- Light filler inside a drone's hollow propeller blade, which turns clockwise seen from above.
- Datum: the rotor's axis at the blade's mid-height.
- Blade at radius 150/200/250/330/450/600/750 mm: chord 87/114/113/107/98/84/67; thickness, measured upright, 13.5/13.5/13/12/10/8/6; pitch 20/19.5/18.5/17/15/12.5/10 degrees; nose ahead of the radial line 38/41/41/40/38/35/28; nose height 13/16/15.5/15/13.5/11/8.5.
- Camber 4 per cent, trailing edge 1.2 mm thick.
- Skins: 1.6 mm of carbon prepreg on each face, pressed and cured hot over the part in a two-part mould. The part must not shift there.
- Inward of 150 mm the blade is solid.
- In flight it keeps the skins apart.
- 800 a year.

The core's faces follow the blade's, one skin of 1.6 mm below them, measured upright like every thickness here. Square to the slanted faces the skin has 1.4 to 1.6 mm, least at the root end, so the closing mould squeezes foam and plies by up to 0.2 mm a face. What I can choose is where it stops.

Outward it ends at 630 mm. There the blade is under 8 mm thick and the skins leave little more than 4 mm between them, so further foam would save almost nothing. Toward the trailing edge it stops at 80 per cent of the chord at the root end and at 58 per cent at the tip end. At both places the gap between the skins is down to about 3.3 mm. Both edges are rounded off so that the plies close over them without a step.

Two 5 mm pegs, at 198 and 582 mm of radius, reach down to the blade's underside. The core stands on them in the lower mould half, at the right height for the skin below it.

Rigid foam that stands the hot press is expanded in a mould, which gives the twisted shape without carving.

CAD program (build123d, mm):

```python
"""Clockwise core. The origin is on the blade's pivot line, 52.5 mm out from the rotor's axis, at the blade's mid-height; y runs outward, z up, and the nose points to +x."""

import math
from bisect import bisect
from build123d import *

Z = Vector(0, 0, 1)
BOTH = (-1, 1)


def sin(degrees):
    return math.sin(math.radians(degrees))


def cos(degrees):
    return math.cos(math.radians(degrees))


PIVOT_Y = 52.5
ROOT_D = 50
ROOT_T = 14
TRAILING_T, CAMBER = 1.2, 0.04
BLADE_ROWS = [  # radius, nose ahead of the pivot line, chord, nose height, pitch angle, thickness, share of aerofoil
    (55, 23, 46, 0, 0, 12.5, 0), (82, 23, 46, 0, 0, 12.5, 0), (110, 31, 56, 5, 11, 13, 0.5), (150, 38, 87, 13, 20, 13.5, 1),
    (200, 41, 114, 16, 19.5, 13.5, 1), (250, 41, 113, 15.5, 18.5, 13, 1), (330, 40, 107, 15, 17, 12, 1), (450, 38, 98, 13.5, 15, 10, 1),
    (600, 35, 84, 11, 12.5, 8, 1), (750, 28, 67, 8.5, 10, 6, 1), (850, 19, 54, 7, 8.5, 4.5, 1), (900, 11, 45, 6.5, 8, 4, 1),
    (925, -1, 31, 4.5, 7.5, 3, 1), (943, -15, 11, 2.5, 7.5, 2, 1)]
PLY_T, BLADE_PLIES = 0.2, [("twill", 45, 2), ("tape", 0, 5), ("twill", 0, 1)]  # carbon-epoxy prepreg from the outside in: weave, angle to the span, plies
BLADE_SKIN = PLY_T * sum(plies for _, _, plies in BLADE_PLIES)
FOAM_SPAN, FOAM_NOSE, FOAM_TAIL = (150, 630), (0.06, 0.1), (0.8, 0.58)  # the core's first and last radius, and its edges there as shares of the chord
FOAM_PEG_ROWS, FOAM_PEG_D = (2, -3), 5  # two pegs; the core stands on them in the lower half of the mould, and the paint seals them


def turned(profile, plane=Plane.XZ):
    """The half section of a round piece, from (radius, height) corners."""
    with BuildSketch(plane) as half:
        outline(profile)
    return half.sketch


def outline(corners, mode=Mode.ADD):
    """A polygon in the sketch in hand, whichever way round its corners are listed."""
    turn = sum(a[0] * b[1] - b[0] * a[1] for a, b in zip(corners, corners[1:] + corners[:1]))
    Polygon(*(corners if turn > 0 else corners[::-1]), align=None, mode=mode)


def mirrored(half):
    """The corners of an outline that is symmetric about its first axis, from those on one side."""
    return half + [(u, -v) for u, v in half[::-1] if v]


def rod(at, way, d, length, mode=Mode.ADD):
    with Locations(Plane(at, z_dir=way)):
        Cylinder(d / 2, length, align=(Align.CENTER, Align.CENTER, Align.MIN), mode=mode)


def blade_stations(span=(BLADE_ROWS[0][0], BLADE_ROWS[-1][0]), count=45):
    """The blade's rows at even steps, on curves that never overshoot them."""
    radii = [row[0] for row in BLADE_ROWS]
    rates = [[(v - u) / (b[0] - a[0]) for u, v in zip(a, b)] for a, b in zip(BLADE_ROWS, BLADE_ROWS[1:])]
    slopes = [rates[0], *([2 * p * q / (p + q) if p * q > 0 else 0 for p, q in zip(a, b)] for a, b in zip(rates, rates[1:])), rates[-1]]
    for n in range(count):
        r = span[0] + (span[1] - span[0]) * n / (count - 1)
        k = min(bisect(radii, r), len(radii) - 1) - 1
        h = radii[k + 1] - radii[k]
        t = (r - radii[k]) / h
        yield [(1 + 2 * t) * (1 - t) ** 2 * a + t * (1 - t) ** 2 * h * p + t * t * (3 - 2 * t) * b + t * t * (t - 1) * h * q
               for a, b, p, q in zip(BLADE_ROWS[k], BLADE_ROWS[k + 1], slopes[k], slopes[k + 1])]


def blade_point(row, hand, u, face):
    """The point at the share u of the chord, on the top (face 1), the camber line (0) or the underside (-1)."""
    radius, nose, chord, height, angle, thick, foil = row
    aerofoil = 5 * (thick - 0.3 * TRAILING_T) * (0.2969 * u ** 0.5 - 0.126 * u - 0.3516 * u ** 2 + 0.2843 * u ** 3 - 0.1036 * u ** 4)
    neck = (thick - TRAILING_T / 2) * (u * (1 - u)) ** 0.5
    half = foil * aerofoil + (1 - foil) * neck + u * TRAILING_T / 2
    return Vector(hand * (u * chord * cos(angle) - nose), radius - PIVOT_Y, height - u * chord * sin(angle) + foil * CAMBER * chord * 4 * u * (1 - u) + face * half)


def foam_point(row, hand, v, face):
    """The same for the share v of the core's width: one skin under the blade's face, and rounded off toward both edges."""
    along = (row[0] - FOAM_SPAN[0]) / (FOAM_SPAN[1] - FOAM_SPAN[0])
    nose, tail = (first + (last - first) * along for first, last in (FOAM_NOSE, FOAM_TAIL))
    middle, top = (blade_point(row, hand, nose + (tail - nose) * v, side) for side in (0, 1))
    return middle + Z * face * (top.Z - middle.Z - BLADE_SKIN) * (1 - (2 * v - 1) ** 8) ** 0.5


def foam_stations():
    return blade_stations(FOAM_SPAN, 21)


def blade_blank(hand):
    """hand 1 turns anticlockwise seen from above, -1 clockwise."""
    with BuildPart() as blade:
        sections = []
        for row in blade_stations():
            points = [blade_point(row, hand, (1 - cos(10 * n)) / 2, math.copysign(1, n)) for n in range(-18, 19)]
            sections.append(Face(Wire([Edge.make_spline(points, parameters=list(range(len(points)))), Edge.make_line(points[-1], points[0])])))
        loft(sections)
        revolve(turned(mirrored([(0, ROOT_T / 2), (ROOT_D / 2 - 0.3, ROOT_T / 2), (ROOT_D / 2, 0)])), Axis.Z)
    return blade.part


hand = -1

with BuildPart() as core:
    rows, sections = list(foam_stations()), []
    for row in rows:
        faces = [[foam_point(row, hand, (1 - cos(10 * n)) / 2, face) for n in range(19)] for face in BOTH]
        sections.append(Face(Wire([Edge.make_spline(points, parameters=list(range(len(points)))) for points in faces])))
    loft(sections)
    for n in FOAM_PEG_ROWS:
        rod(foam_point(rows[n], hand, 0.5, 0), -Z, FOAM_PEG_D, ROOT_T)
    add(blade_blank(hand), mode=Mode.INTERSECT)

result = core.part
```
